The main breaker of a panelboard passes its current to two bus bars, 125 A to each, and every bar needs a link. That makes 4,000 links a year.

Measure y from the bar's M6 stud toward the breaker, and z from the bar's front face. The bar is 20 wide and ends at y = 10. The breaker's terminal pad, 18 wide, faces outward at z = 26.2; its M8 bolt is at y = 37. The pad lies in a pocket of the breaker's case that is 29 wide and closed at y = 49. The case itself begins at y = 26. The stud has a 14 mm washer and a nut, the bolt an 18 mm washer, and both are tightened from the front.

Breaker and bar are mounted separately, so allow for some error between them. The terminal may reach 105 °C. Indoors, 230 V, live whenever the main is on.

The link has to join two flat faces 26.2 mm apart in height and 37 mm apart along the wall. A Z of copper strip does that with two bends. It is cut by laser, since 4,000 a year is little for a die, and tinned for its two bolted joints.

It is 25 x 4 mm: 100 mm², or 1.25 A/mm² at 125 A. At the 9 mm bolt hole 64 mm² remain, or 2 A/mm². The width leaves 2 mm on each side in the breaker's pocket.

The riser stands midway between the two fixings. There it clears the case by 5.5 mm, and the foot stays flat out to y = 12.5, where the stud's washer needs 7. The foot laps the bar over 20 x 20 mm.

The holes are 7 mm for the M6 stud and 9 mm for the M8 bolt. Each gives 0.5 mm every way along the wall, which takes up errors of mounting and bending in that plane. They take up none in height, and copper 4 mm thick is too stiff to be drawn down without straining breaker and bar. So the link is first laid on both faces with its fixings loose, and a gap at either end is filled with tinned copper shim before they are tightened.

The part in build123d (millimetres):

```python
"""Main link. y = 0 at the stud in the bus bar."""

from math import atan2, cos, degrees, radians, sin
from build123d import *

SHEET = 1.5
CLEAR = {3: 3.4, 4: 4.5, 5: 5.5, 6: 6.6, 8: 9}  # clearance holes, ISO 273


def turned(point, angle, about=(0, 0)):
    x, y, a = point[0] - about[0], point[1] - about[1], radians(angle)
    return about[0] + x * cos(a) - y * sin(a), about[1] + x * sin(a) + y * cos(a)


def polar(start, length, angle):
    return turned((start[0] + length, start[1]), angle, start)


def heading(a, b):
    return degrees(atan2(b[1] - a[1], b[0] - a[0]))


MAIN_Y, MAIN_Z = 172, 20  # middle and back of the main breaker
PAN_Z = 7.5
PAN_TOP = PAN_Z + SHEET
FIBRE_T = 0.8
SUPPORT_FLOOR = 3
SUPPORT_Z = PAN_TOP + FIBRE_T
BUS_T = 5
BUS_BOLT_Y = 60
BUS_Z = SUPPORT_Z + SUPPORT_FLOOR
BUS_TOP = BUS_Z + BUS_T
LINK_W, LINK_T = 25, 4
TERMINAL_Y = 75
TERMINAL_TOP = 24


def outline(*corners):
    """A polygon; a corner (x, y, r) is rounded."""
    with BuildSketch() as sketch:
        Polygon(*[c[:2] for c in corners], align=None)
        for x, y, r in (c for c in corners if len(c) == 3):
            fillet(sketch.vertices().sort_by_distance((x, y, 0))[0], r)
    return sketch.sketch


def strip(t, *line, radius=1):
    """The section of sheet that is bent along a middle line, with an inside radius of so many thicknesses."""
    ways = [heading(a, b) for a, b in zip(line, line[1:])]
    left, right = [], []
    for point, before, after in zip(line, ways[:1] + ways, ways + ways[-1:]):
        bend = (after - before + 180) % 360 - 180
        for edge, side in ((left, 1), (right, -1)):
            corner = polar(point, t / 2 / cos(radians(bend / 2)), before + bend / 2 + 90 * side)
            edge.append((*corner, t * (radius if bend * side > 0 else radius + 1)) if bend else corner)
    return outline(*right, *left[::-1])


span, foot, top = MAIN_Y - TERMINAL_Y - BUS_BOLT_Y, LINK_T / 2, MAIN_Z + TERMINAL_TOP - BUS_TOP + LINK_T / 2
with BuildPart() as link:
    with BuildSketch(Plane.YZ):
        add(strip(LINK_T, (-10, foot), (span / 2, foot), (span / 2, top), (span + 10, top)))
    extrude(amount=LINK_W / 2, both=True)
    Hole(CLEAR[6] / 2 + 0.2)
    with Locations((0, span)):
        Hole(CLEAR[8] / 2)

result = link.part
```
